Job: join a swinging wheel arm to its bearing block on a warehouse vehicle. The pin is fixed in the arm and turns in the block, 2.7° each way, all day.

Distances run outward from the arm's inner face:

- Arm: 10 mm steel plate, 15 mm bore.
- Block: two bronze bushes, bore 14.96 mm once pressed in, from 16.2 to 34.2 and from 58.2 to 76.2. Their flanges end at 14.2 and 78.2, and take the end thrust in both directions with 0.2 mm of play at each.
- A frame wall stands at 92.

Worst load: with a wheel stuck on an obstacle, 2.1 kN across the pin, acting 24 mm out, with 470 N of side force on the wheel, 58 mm below the pin and 150 mm behind it. At assembly only the outer end can be reached to stop the pin from turning. Quantity: 400 a year.

One turned pin can clamp to the arm and serve as the journal. A 24 mm collar, 4 mm thick, sits against the arm's outer face. Inboard, an M12 thread takes a washer and lock nut, so the arm is gripped between nut and collar. The seat in the arm is 14.97 mm and the journal 14.92, which leaves 0.04 mm in the bushes.

The collar's face at 14 mm runs against the first bush flange. A groove at 78.4 mm takes a retaining clip beyond the second. Each side keeps 0.2 mm of play.

Bending is worst beside the collar: 2,100 N x 10 mm + 470 N x 58 mm = 48 Nm in the upright plane, and 470 N x 150 mm = 71 Nm in the level one. Together that is 85 Nm over 326 mm³, or 262 MPa. Heat-treated 42CrMo4 yields above 650 MPa and gives the bronze a hard partner.

A broached 6 mm hexagon socket in the outer end holds the pin while the nut is tightened. The pin ends at 84 mm, 8 mm short of the wall.

CAD program (build123d, mm):

```python
"""Pivot pin."""

from collections import namedtuple
from build123d import *

ROCKER_T = 10
PIN_D, PIN_COLLAR, PIN_THREAD_L = 15, (24, 4), 19
BUSH_FLANGE = (26, 2)
BLOCK_L = 60
END_PLAY = 0.2  # at each end of the pivot
BLOCK_Z = ROCKER_T + PIN_COLLAR[1] + END_PLAY + BUSH_FLANGE[1]
CLIP_Z, CLIP_GROOVE = BLOCK_Z + BLOCK_L + BUSH_FLANGE[1] + END_PLAY, (12, 1.35)  # DIN 6799 12
RUNNING = 0.08
SLIDING = 0.03
X = Vector(1, 0, 0)
Z = Vector(0, 0, 1)
CUT = Mode.SUBTRACT
Drill = namedtuple("Drill", "at along d depth kind sink", defaults=("plain", 0))


def seat(at, out):
    """A place on a face whose normal is out."""
    out = Vector(out).normalized()
    return Location(Plane(origin=at, x_dir=X if abs(out.Z) > 0.999 else Z.cross(out), z_dir=out))


def turned(*profile, plane=Plane.XY, mode=Mode.ADD):
    """A revolve of the closed profile [(diameter, z), ...] about the plane's normal."""
    with BuildSketch(Plane(plane.origin, plane.x_dir, -plane.y_dir)) as section:
        Polygon(*[(d / 2, z) for d, z in profile], align=None)
    revolve(section.sketch, Axis(plane.origin, plane.z_dir), mode=mode)


def holes(kind, d, depth, along, places, sink=0):
    return [Drill(Vector(p), Vector(along), d, depth, kind, sink) for p in places]


def drill(drills):
    """Plain, tapped, reamed and countersunk holes; a blind one ends in the drill's point."""
    for h in drills:
        mouth = [(h.sink, 0), (h.d, (h.sink - h.d) / 2)] if h.sink else [(h.d, 0)]
        tip = h.depth + 0.3 * h.d * ("blind" in h.kind)
        turned((0, 0), *mouth, (h.d, h.depth), (0, tip), plane=Plane(seat(h.at, h.along)), mode=CUT)


PIN_SHOULDER, PIN_END = ROCKER_T + PIN_COLLAR[1], round(CLIP_Z + CLIP_GROOVE[1] + 4)
PIN_RELIEF = (9.4, -2, 1)
PIN_KEY, PIN_SOCKET, PIN_DRILLED = 6, 7, 10  # a hexagon key holds the pin while its nut is tightened
PIN_OUTSIDE = [(9.6, -PIN_THREAD_L), (12, 1.2 - PIN_THREAD_L), (12, PIN_RELIEF[2]), (PIN_D - SLIDING - 1, PIN_RELIEF[2]), (PIN_D - SLIDING, PIN_RELIEF[2] + 0.5), (PIN_D - SLIDING, ROCKER_T), (PIN_COLLAR[0], ROCKER_T),
               (PIN_COLLAR[0], PIN_SHOULDER), (PIN_D - RUNNING, PIN_SHOULDER), (PIN_D - RUNNING, PIN_END - 1), (PIN_D - RUNNING - 2, PIN_END)]

with BuildPart() as pin:
    turned((0, -PIN_THREAD_L), *PIN_OUTSIDE, (0, PIN_END))
    for d, z0, z1 in (PIN_RELIEF, (CLIP_GROOVE[0], CLIP_Z, CLIP_Z + CLIP_GROOVE[1])):
        turned((d, z0), (PIN_COLLAR[0], z0), (PIN_COLLAR[0], z1), (d, z1), mode=CUT)
    drill(holes("blind", PIN_KEY, PIN_DRILLED, -Z, [(0, 0, PIN_END)]))
    with BuildSketch(Plane.XY.offset(PIN_END)):
        RegularPolygon(PIN_KEY / 2 + 0.03, 6, major_radius=False)
    extrude(amount=-PIN_SOCKET, mode=CUT)

result = pin.part
```
